Clamp rods slide in flanged bushes that pass through a slotted aluminium rail. The bush needs something to be screwed to on the rail's outer face, because two of its four screws would land in the rail's open slots.

Measured from the rod's axis:
- The bush has a 28 mm barrel and a round flange, 48 mm across and 6 mm thick, with four M4 × 12 screws on a 38 mm circle.
- The rail's face is 80 mm high. Its slots run 20 mm above and below the axis and take M6 nuts.
- The rail's own hole is 29 mm, so it does not locate the bush.
- The overhanging rod loads the bush with a moment of about 50 N m.

Quantity: 240 a year, used indoors.

A flat adapter does this job: threads for the bush, and clear holes for the rail. It is cut from 10 mm aluminium 6061-T6 and then drilled and tapped in a jig. Its outline is 68 × 80 mm, the full height of the rail's face.

The moment pries the bush flange about its edge, which puts roughly 50 / 0.043 = 1.2 kN on the farthest M4 screw. That screw has 6 mm of thread in the plate, enough in this alloy, and its tip stops 4 mm short of the rail.

The four M6 holes lie on the slot lines, 25 mm to either side, so their screw heads clear the round flange by nearly 3 mm. They are 6.6 mm wide, and the bore is 28.3 mm. That small freedom lets the bush settle on its rod before everything is tightened.

The model, in build123d:

```python
"""Bushing plate."""

import math
from build123d import *

SIDES = (-1, 1)
CORNERS = [(sx, sy) for sx in SIDES for sy in SIDES]


def circle_points(across, count=4, start=45):
    angles = [math.radians(start + 360 * k / count) for k in range(count)]
    return [(across / 2 * math.cos(a), across / 2 * math.sin(a)) for a in angles]


def square_points(x, y):
    return [(sx * x, sy * y) for sx, sy in CORNERS]


CLEAR = {3: 3.4, 4: 4.5, 5: 5.5, 6: 6.6, 8: 9, 10: 11, 12: 13.5, 16: 17.5, 20: 22}
PROFILE = 40
BUSHING_D = 28
BUSHING_CIRCLE = 38
BUSHING_PLATE_W, BUSHING_PLATE_T, BUSHING_PLATE_SCREW = 68, 10, 25


def holes(d, points=((0, 0),)):
    """Holes right through, along z."""
    with Locations(*points):
        Hole(d / 2)


with BuildPart() as part:
    with BuildSketch():
        RectangleRounded(BUSHING_PLATE_W, 2 * PROFILE, 3)
    extrude(amount=BUSHING_PLATE_T)
    holes(BUSHING_D + 0.3)
    holes(4, circle_points(BUSHING_CIRCLE, start=0))
    holes(CLEAR[6], square_points(BUSHING_PLATE_SCREW, PROFILE / 2))

result = part.part
```
